- Holds a worm and its gear motor in line, to tilt a robot's head.
- Datum: the worm's axis, upright, and the middle of its length.
- Worm: 21 mm across, 34.3 mm long, on the motor's 4 mm shaft. A 0.8 mm washer lies under it.
- Motor: below, its face at -21. It has a 7 mm pilot 2 mm high and two M3 threads 17 mm apart. The shaft stands 12 mm out, and the worm is fitted over it afterwards.
- Pivot: a 7 mm pin steadies the worm from above, and is set by hand and locked.
- Yoke: a flat steel wall 18 mm from the axis, with four 3.8 mm holes, 13 mm apart across and 16 mm in height.
- Worm wheel: 48 mm across, its axis level, square to the yoke's wall and 31.5 mm to one side of the worm's. The mesh must be adjustable.
- Thrust: 267 N up or down.
- 3,000 a year.

Motor, worm and pivot must share one axis. A channel with two legs allows that: a single reamer pass through both makes the 7.02 mm seats for the motor's pilot and the pivot. The channel is a 6061 extrusion sawn into 32 mm lengths, so only holes remain to be made.

The lower leg is 3 mm thick, as the motor's shaft has to pass it. Thrust bends it at the web with 267 × 13 / 48 = 72 MPa, which 6061-T6 takes easily. The upper leg is 9 mm, to guide the pivot and hold an M4 lock screw.

The legs stand 44 mm apart. The worm must pass over 9 mm of shaft, and 34.3 + 9 just fits. Two 6 mm holes in the upper leg let a driver reach the motor's screws. The side toward the wheel stops 14 mm from the axis, clear of the teeth. Play in the yoke's holes sets the mesh.

The part in build123d (millimetres):

```python
"""Worm bracket. One reamed pass makes the seats of the motor's pilot and of the pivot; the play of its screws on the yoke sets the mesh.
The origin lies on the worm wheel's axis: the worm's axis stands at x = 31.5, y = 34, with the middle of its length at z = 0."""

import math
from build123d import *

CLEAR_M3 = 3.4
SMALL_PITCH = 17
SMALL_PILOT = 7
YOKE_Y = 55
YOKE_T = 3
WORM_MODULE = 1.5
WORM_PITCH_D = 18
WORM_TEETH = 30
WORM_Y = 34
WORM_CENTRES = (WORM_PITCH_D + WORM_MODULE * WORM_TEETH) / 2
WORM_GAP = 18
WORM_BRACKET_X, WORM_WEB, WORM_REACH, PIVOT_Z = (-14, 18), 5, 10, (26, 35)  # the upper leg leaves room to lift the worm over the motor's shaft
WORM_BRACKET_SCREWS = [(x, z) for z in (-8, 8) for x in (25, 38)]
X = Vector(1, 0, 0)
Y = Vector(0, 1, 0)


def rod(at, way, d, length, draft=0):
    """A round feature that starts d across and widens by its draft."""
    plane = Plane(origin=at, z_dir=way)
    if draft:
        return Solid.make_cone(d / 2, d / 2 + length * math.tan(math.radians(draft)), length, plane)
    return Solid.make_cylinder(d / 2, length, plane)


def holes(plane, *groups):
    """Round holes on a plane, as (diameter, centres)."""
    with BuildSketch(plane) as sketch:
        for d, centres in groups:
            with Locations([tuple(c)[:2] for c in centres]):
                Circle(d / 2)
    return sketch.sketch


def worm_bracket_section():
    """Corners of the extruded channel, as y and z."""
    back, tip, low = YOKE_Y - YOKE_T, WORM_Y - WORM_REACH, -WORM_GAP - YOKE_T
    return [(tip, low), (back, low), (back, PIVOT_Z[1]), (tip, PIVOT_Z[1]), (tip, PIVOT_Z[0]), (back - WORM_WEB, PIVOT_Z[0]), (back - WORM_WEB, -WORM_GAP), (tip, -WORM_GAP)]


TILT_MOTOR_SCREWS, WORM_BRACKET_R, SMALL_DRIVER_HOLE = [(WORM_CENTRES + side * SMALL_PITCH / 2, WORM_Y) for side in (-1, 1)], 1, 6

with BuildPart() as bracket:
    with BuildSketch(Plane.YZ.offset(WORM_CENTRES + WORM_BRACKET_X[0])) as channel:
        Polygon(*worm_bracket_section(), align=None)
        fillet(channel.vertices(), WORM_BRACKET_R)
    extrude(amount=WORM_BRACKET_X[1] - WORM_BRACKET_X[0], dir=X)
    extrude(holes(Plane.XY, (SMALL_PILOT + 0.02, [(WORM_CENTRES, WORM_Y)]), (CLEAR_M3, TILT_MOTOR_SCREWS)), PIVOT_Z[1], both=True, mode=Mode.SUBTRACT)
    extrude(holes(Plane.XY, (SMALL_DRIVER_HOLE, TILT_MOTOR_SCREWS)), PIVOT_Z[1], mode=Mode.SUBTRACT)
    extrude(holes(Plane.XZ.offset(YOKE_T - YOKE_Y), (3, WORM_BRACKET_SCREWS)), WORM_WEB, mode=Mode.SUBTRACT)
    add(rod((WORM_CENTRES, WORM_Y, sum(PIVOT_Z) / 2), -Y, 4, WORM_REACH), mode=Mode.SUBTRACT)

result = bracket.part
```
